Four AA cells (IEC LR6, up to 14.5 x 50.5 mm) lie side by side under a toy's deck, and children change them through a hatch 52.2 x 58.8 mm. Design the tray. Zero is the hatch's centre on the deck's underside; x runs along the cells, depths go down. The hatch's +y edge has a finger notch of 6.5 mm radius about (19.4, 30.9). Its door has two hooks that reach under the deck at the -y edge, at x = -17.1 and 20.9, down to 1.5 mm deep.

Posts for 2.6 mm screws end 7.4 mm deep at (16.9, -36), (29.9, 36) and (-32.9, 0). The gearing below begins 18.5 mm deep. Toward -x from x = -25.5 a plate lies 16.9 mm deep.

The cells alternate in series. Sprung steel clips, 0.25 mm thick, straddle a 2.4 mm end wall. At -x there are two, 9 mm wide, at y = ±21.9, and one, 23.6 mm wide, at y = 0. At +x there are two of 23.6 mm at y = ±14.6. Each leaf pushes its cell with up to 5.5 N and must not be flattened. Free, its tip stands 2.7 mm off the wall. A cell put in backwards must make no contact. Leads leave at the -x end and pass underneath. 100,000 a year.

I mould it in ABS as an open box that screws up under the deck by three ears. The bay is 53.7 x 58.8 mm inside, which leaves the leaves about 1.6 mm at each end of the longest cell. Its underside is 16.4 mm deep, 2.1 mm clear of the gearing and 0.5 mm clear of the plate. The -y side stops 1.9 mm deep, under the door's hooks.

Shape does the electrical guarding. At each plus end two shoulders stand 2.9 mm off the wall with a 6.6 mm gap. A plus nub passes between them to its leaf, but a flat minus end stops 0.2 mm short of it. Plus and minus marks are sunk in the floor. A small stop, 0.8 mm proud, stands behind each leaf, so pushing a cell in hard cannot flatten it.

The cell's push would tip a clip off the wall. Two hooked keepers, 1.2 mm thick, lap 1.3 mm over the edges of its back and hold it. A scoop beside one outer cell lets a fingertip under it, and three notches at the -x end let the leads dive below.

CAD program (CadQuery, mm):

```python
"""Battery tray. Each contact hangs over an end wall, and two keepers hold its back to the wall against the push of the cell.

The brief's zero, the hatch's centre on the deck's underside, lies at (-36.9, 0, 175.2) here; z points up.
"""

import math
import cadquery as cq

WALL, DRAFT, FINE_DRAFT = 1.8, 1.0, 0.6
LARGE_CLEAR = 2.8  # the clearance hole of a pan-head screw for plastics
RELIEF = 0.35
CELL_D = 14.3
CELL_PITCH = 14.6
CELL_Z = 167.5
BAY_X, BAY_L, BAY_W, BAY_WALL, BAY_END, BAY_FLOOR, BAY_RIM, BAY_SIDE, CLIP_Z = -36.9, 53.7, 58.8, 1.8, 2.4, 158.8, 175, 173.3, 174.6
BAY_SCREWS, BAY_EAR_Z = [(-20, -36), (-7, 36), (-69.8, 0)], 166
SCOOP, SCOOP_R, SCOOP_FLOOR = (-17.5, 30.9), 6.5, 161.5  # a fingertip gets under the outer cell here
LEAD_NOTCH_W, LEAD_NOTCH_IN, LEAD_NOTCH_Z = 4.4, 5, 163.5
CLIP_T = 0.25
CLIP_R = 1
CLIP_W = 9
CLIP_STOP = 0.8
CLIP_STOP_Z = 168.4
KEEPER_T, KEEPER_LAP, KEEPER_TOP = 1.2, 1.3, 171.5
SHOULDER_X = 2.9
SHOULDER_GAP = 6.6
SHOULDER_T = 1.3
SHOULDER_TOP = 169.5


def outline(points):
    return cq.Workplane("XY").polyline(points).close()


def box(x0, y0, x1, y1):
    return [(x0, y0), (x1, y0), (x1, y1), (x0, y1)]


def bay(length, width, r):
    """A rounded rectangle round the bay's centre."""
    sketch = cq.Sketch().rect(length, width).vertices().fillet(r)
    return cq.Workplane("XY", origin=(BAY_X, 0, 0)).placeSketch(sketch)


def band(a, ra, b, rb):
    """The outline of a band drawn round two circles."""
    way = math.atan2(b[1] - a[1], b[0] - a[0])
    lean = math.acos((ra - rb) / math.dist(a, b))

    def on(c, r, angle):
        return c[0] + r * math.cos(angle), c[1] + r * math.sin(angle)

    return (
        cq.Workplane("XY")
        .moveTo(*on(a, ra, way + lean))
        .threePointArc(on(a, ra, way + math.pi), on(a, ra, way - lean))
        .lineTo(*on(b, rb, way - lean))
        .threePointArc(on(b, rb, way), on(b, rb, way + lean))
        .close()
    )


def prism(profile, z0, z1, draft=DRAFT):
    """The profile as it is at z0, drawn to z1 and narrowing by the draft."""
    solid = profile.extrude(abs(z1 - z0), taper=draft)
    return (solid if z1 > z0 else solid.mirror("XY")).translate((0, 0, z0))


def stack(levels):
    """A faceted solid through outlines (z, corners)."""
    wires = [cq.Wire.makePolygon([cq.Vector(x, y, z) for x, y in corners], close=True) for z, corners in levels]
    return cq.Workplane(obj=cq.Solid.makeLoft(wires, True))


def put(part, at):
    return cq.Workplane(obj=part.val().moved(at))


def place(x, y, z=0, angle=0):
    return cq.Location((x, y, z), (0, 0, 1), angle)


CELL_Y = [(k - 1.5) * CELL_PITCH for k in range(4)]
END_CONTACTS = [place(BAY_X - BAY_L / 2, y, CLIP_Z) for y in (CELL_Y[0], CELL_Y[3])]
BRIDGE_CONTACTS = [place(BAY_X - BAY_L / 2, 0, CLIP_Z), *(place(BAY_X + BAY_L / 2, s * CELL_PITCH, CLIP_Z, 180) for s in (-1, 1))]
CLIPS = [*((at, CLIP_W / 2) for at in END_CONTACTS), *((at, (CLIP_W + CELL_PITCH) / 2) for at in BRIDGE_CONTACTS)]  # each with half its width
BERTHS = [place(BAY_X, y, 0, 0 if k % 2 else 180) for k, y in enumerate(CELL_Y)]  # of the cells, plus toward +x


def scoop(grow=0):
    return band((SCOOP[0], SCOOP[1] - 5), SCOOP_R - 0.2 + grow, SCOOP, SCOOP_R + grow)


def polarity_marks(z):
    """A cell's outline in two halves, with a plus and a minus, to sink into the face at z."""
    def slab(points):
        return prism(outline(points), z - RELIEF, z + 1, 0)

    def bar(x, long, wide):
        return slab(box(x - long, -wide, x + long, wide))

    half = [(1, -3.4), (19, -3.4), (19, -1.4), (20.5, -1.4), (20.5, 1.4), (19, 1.4), (19, 3.4), (1, 3.4)]
    plus = slab(half).cut(bar(14.5, 2.2, 0.55)).cut(bar(14.5, 0.55, 2.2))
    minus = slab(box(-19, -3.4, -0.2, 3.4)).cut(bar(-14.5, 2.2, 0.55))
    return plus.union(minus)


floor, widest = CELL_Z - CELL_D / 2 - 0.05, BAY_EAR_Z + WALL
x, y, back = BAY_L / 2 + BAY_END, BAY_W / 2 + BAY_WALL, -BAY_END - CLIP_T - 0.02

tray = prism(bay(2 * x, 2 * y, 2.4), widest, BAY_RIM, FINE_DRAFT)
tray = tray.union(prism(bay(2 * x, 2 * y, 2.4), widest, BAY_FLOOR, FINE_DRAFT))
for end in (BAY_RIM, SCOOP_FLOOR - 1.5):
    tray = tray.union(prism(scoop(1.5), widest, end, FINE_DRAFT))
for sx, sy in BAY_SCREWS:
    root = (min(sx, BAY_X + BAY_L / 2 - 1.9), math.copysign(BAY_W / 2, sy)) if sy else (BAY_X - BAY_L / 2, 0)
    tray = tray.union(prism(band(root, 4, (sx, sy), 3.4), BAY_EAR_Z, widest, 0))
    tray = tray.cut(prism(cq.Workplane("XY").moveTo(sx, sy).circle(LARGE_CLEAR / 2), BAY_EAR_Z, widest, 0))
tray = tray.cut(prism(bay(BAY_L, BAY_W, 0.6), BAY_RIM, floor, FINE_DRAFT))
tray = tray.cut(prism(scoop(), BAY_RIM, SCOOP_FLOOR, FINE_DRAFT))
tray = tray.cut(prism(outline(box(BAY_X - BAY_L / 2 + 2, -40, BAY_X + BAY_L / 2 - 2, 20)), BAY_SIDE, BAY_RIM, 0))
for at in CELL_Y[:3]:
    tray = tray.union(prism(cq.Workplane("XY").moveTo(BAY_X, at + CELL_PITCH / 2).rect(36, 1.4), floor, floor + 3))
marks = polarity_marks(floor)
for at in BERTHS:
    tray = tray.cut(put(marks, at))

# Keepers, each over a groove that gives its steel room
for at, half in CLIPS:
    edge, tip = half + 0.15, half - KEEPER_LAP
    keeper = [(0.5 - BAY_END, edge), (0.5 - BAY_END, edge + KEEPER_T), (back - KEEPER_T, edge + KEEPER_T), (back - KEEPER_T, tip), (back, tip), (back, edge)]
    high = KEEPER_TOP - widest
    upper = prism(outline(keeper), widest - CLIP_Z, widest - CLIP_Z + high, FINE_DRAFT)
    lower = prism(outline(keeper), widest - CLIP_Z, widest - CLIP_Z - high, FINE_DRAFT).mirror("XZ")
    for part in (upper, lower):
        tray = tray.union(put(part, at))
    for end in (BAY_RIM, BAY_FLOOR):
        groove = stack([(z - CLIP_Z, box(-BAY_END - 0.1, tip - 1.1 - lean, 0.9 - BAY_END + lean, edge + lean)) for z, lean in ((widest, 0), (end, 0.1))])
        for part in (groove, groove.mirror("XZ")):
            tray = tray.cut(put(part, at))
    tray = tray.cut(put(prism(outline(box(-3, -half - 0.15, 1, half + 0.15)), 0.25 - CLIP_R, 1, 0), at))

# A stop behind each leaf, so that loading a cell cannot flatten it, and the shoulders beside the plus leaves
stop = prism(outline(box(BAY_L / 2 - CLIP_STOP, -1.4, BAY_L / 2 + 0.5, 1.4)), floor, CLIP_STOP_Z, FINE_DRAFT)
levels = ((floor, SHOULDER_X, 0), (SHOULDER_TOP, SHOULDER_X - 0.1, 0.1), (SHOULDER_TOP + 3, 0.3, 0.13))
shoulder = stack([(z, box(BAY_L / 2 - out, SHOULDER_GAP / 2 + lean, BAY_L / 2 + 0.5, SHOULDER_GAP / 2 + SHOULDER_T + 0.2 - lean)) for z, out, lean in levels])
for at in BERTHS:
    for part in (stop, stop.rotate((0, 0, 0), (0, 0, 1), 180), shoulder, shoulder.mirror("XZ")):
        tray = tray.union(put(part, at))

# Where the leads dive under the tray, at its -x end
for y in (CELL_Y[0], 0, CELL_Y[3]):
    notch = box(BAY_X - BAY_L / 2 - 3, y - LEAD_NOTCH_W / 2, BAY_X - BAY_L / 2 + LEAD_NOTCH_IN, y + LEAD_NOTCH_W / 2)
    tray = tray.cut(prism(outline(notch), BAY_FLOOR, LEAD_NOTCH_Z))

result = tray
```
